This shaft carries the spinning bell of a drone's direct-drive motor. The propeller is screwed to the bell, so the drive torque bypasses the shaft.

Heights along the axis, in mm above the motor's mounting face:
- 1 to 9: ball bearing 6001, 12 mm bore, which takes the lift.
- 26.5 to 31.5: ball bearing 6802, 15 mm bore.
- Between their inner rings: a spacer of 15.1 mm bore.
- 34 to 42: the bell, 15 mm bore. It must not lift off.
- From 42 up: the propeller's hub, centred in a 20 mm bore 24.5 deep.
- Free space below, down to -10.
- 240 N of lift; 4,500 rpm at full throttle.
- The shaft enters the bell, and then the bearings, from above.
- Spray and wash water reach it. 960 a year.

Everything goes on from one end, so the diameters only step down: a 20 mm head, 15 mm through bell and upper bearing, 12 mm in the lower one.

The head does two jobs. Its underside holds the bell down, and its rim, 5 mm high, centres the hub. Lift therefore pulls on the head, runs down the shaft and ends at a clip under the lower bearing. Its groove is 11.5 mm across, so 240 N makes barely 2.5 MPa there.

I turn it from 303 stainless, which cuts freely and needs no plating against the spray. The bearing seats are 5 µm over nominal, a light k5 fit; the bell's seat is 40 µm over, for a firm press. These three are ground in one holding, so that they run true to each other. Between the bearings the shaft drops to 14.8 mm, which keeps the grinding short and clears the spacer.

CAD program (FreeCAD, mm):

```python
"""Motor shaft."""

import FreeCAD as App
import Part
from FreeCAD import Vector

LOWER_BEARING, LOWER_Z, UPPER_BEARING, UPPER_Z = (12, 17.1, 28, 8), 1, (15, 17.9, 24, 5), 26.5  # 6001 and 6802: bore, inner ring, outside, width
BELL_TOP = 42
BELL_BOSS = (42, 8)
SHAFT_HEAD = (20, 5)
SHAFT_GROOVE = (11.5, 1.1)
SHAFT_TIP = -1.8


def lathe(profile):
    """A half section from (diameter, z)."""
    points = [Vector(d / 2, 0, z) for d, z in profile]
    return Part.Face(Part.makePolygon([*points, points[0]]))


BELL_UNDER = BELL_TOP - BELL_BOSS[1]
LOWER_SEAT_D, UPPER_SEAT_D, BELL_SEAT_D = LOWER_BEARING[0] + 0.005, UPPER_BEARING[0] + 0.005, UPPER_BEARING[0] + 0.04  # k5, k5 and a press fit
SHAFT = [(LOWER_BEARING[0] - 1, SHAFT_TIP), (LOWER_SEAT_D, SHAFT_TIP + 0.5), (LOWER_SEAT_D, LOWER_Z + LOWER_BEARING[3]), (UPPER_BEARING[0] - 0.2, LOWER_Z + LOWER_BEARING[3]),
         (UPPER_BEARING[0] - 0.2, UPPER_Z - 1), (UPPER_SEAT_D, UPPER_Z - 0.5), (UPPER_SEAT_D, BELL_UNDER - 1), (BELL_SEAT_D, BELL_UNDER - 0.5), (BELL_SEAT_D, BELL_TOP),
         (SHAFT_HEAD[0] - 0.04, BELL_TOP), (SHAFT_HEAD[0] - 0.04, BELL_TOP + SHAFT_HEAD[1] - 0.6), (SHAFT_HEAD[0] - 1.2, BELL_TOP + SHAFT_HEAD[1])]

shaft = lathe([(0, SHAFT[0][1]), *SHAFT, (0, SHAFT[-1][1])]).revolve(Vector(0, 0, 0), Vector(0, 0, 1), 360)
groove_base = Vector(0, 0, LOWER_Z - SHAFT_GROOVE[1])
groove = Part.makeCylinder(LOWER_BEARING[0], SHAFT_GROOVE[1], groove_base).cut(
    Part.makeCylinder(SHAFT_GROOVE[0] / 2, SHAFT_GROOVE[1], groove_base))
shaft = shaft.cut(groove)

result = shaft
Part.show(result)
```
